A spraying drone has four folding arms. This part is the fixed inner length of one, from the body to the hinge. Distances run outward from the drone's centre.

- A split seat in the body grips a 40 mm round from 94 to 146 mm. One vertical M4 bolt passes through at 140 mm.
- The hinge casting's sleeve has a 40.25 mm bore from 278 to 320 mm and is bonded on. M4 screws enter from above and below at 288 and 305 mm.
- A rubber seal in the body's wall closes on a 40 mm round at about 158 mm.
- Plugs fill the space inside 77 mm.
- Two 4.5 mm power leads, twisted together, and a 3 mm signal lead run through the middle, past the bolt.
- A rubber bushing lines the inner end for the leads, and a slit rubber plug grips them in the outer end. Both are made for a 37 mm bore.
- The rotor lifts with up to 167 N at 706 mm.
- Wet outdoor use with crop chemicals. 6,000 a year.

The part must carry bending and let cables through, so it is a tube: 40 × 1.5 mm in 7075-T6, sawn to 228 mm. It starts at 92 mm, just inside the seat and clear of the plugs, and ends where the sleeve's bore ends.

The worst section is at the seat bolt, because its hole cuts the top and bottom of the tube, where bending is greatest. There the moment is 167 N × 0.566 m = 95 N m on about 1,460 mm³, or 65 MPa. Even three times that at the hole's rim stays far below the yield of about 500 MPa.

All three cross holes are 4.2 mm and lie in one plane, so one jig drills them and the hinge comes out square to the body. The tube is anodised against the chemicals.

Sharp ends and holes would cut the seal as the tube is pushed through it, and the leads as they are drawn in. So both ends are chamfered, by 0.4 mm inside and 0.6 mm outside. The seal's bore is 39 mm before it stretches: the tube's end, at 38.8 mm, enters it, while a chamfer of 0.4 mm would leave 39.2 mm and an edge to catch. The holes are deburred on both sides of the wall. Both are done before anodising.

The part in build123d (millimetres):

```python
"""The arm's fixed inner tube, along z from its inner end, which lies 92 mm from the drone's centre; x is vertical in the drone."""

import math
from build123d import *

TUBE_D, TUBE_WALL = 40, 1.5
HINGE_R = 334
STUB_START, STUB_END = 92, -14
SLEEVE_BOLTS = (-46, -29)
SEAT_R = 120
SEAT_BOLT_X = 20
CHAMFER_OUT, CHAMFER_IN = 0.6, 0.4  # on both ends; the outer one leads the tube into the seal's 39 mm bore
CUT = Mode.SUBTRACT
EX = Vector(1, 0, 0)
ON_BASE = (Align.CENTER, Align.CENTER, Align.MIN)


def tan(angle):
    return math.tan(math.radians(angle))


STUB_LENGTH = HINGE_R + STUB_END - STUB_START
STUB_HOLES = [r - STUB_START for r in (SEAT_R + SEAT_BOLT_X, *(HINGE_R + x for x in SLEEVE_BOLTS))]


def pin(start, way, d, length, draft=0.0, mode=Mode.ADD):
    """A round boss or hole from start along way, which narrows by the draft."""
    with Locations(Plane(start, z_dir=way)):
        if draft:
            Cone(d / 2, d / 2 - length * tan(draft), length, align=ON_BASE, mode=mode)
        else:
            Cylinder(d / 2, length, align=ON_BASE, mode=mode)


def tube(d, wall, length):
    with BuildPart() as part:
        with BuildSketch():
            Circle(d / 2)
            Circle(d / 2 - wall, mode=CUT)
        extrude(amount=length)
    return part.part


with BuildPart() as part:
    add(tube(TUBE_D, TUBE_WALL, STUB_LENGTH))
    for r, size in ((TUBE_D / 2, CHAMFER_OUT), (TUBE_D / 2 - TUBE_WALL, CHAMFER_IN)):
        chamfer([e for e in part.edges().filter_by(GeomType.CIRCLE) if abs(e.radius - r) < 0.01], size)
    for z in STUB_HOLES:  # deburred on both sides of the wall
        pin((-TUBE_D, 0, z), EX, 4.2, 2 * TUBE_D, mode=CUT)

result = part.part
```
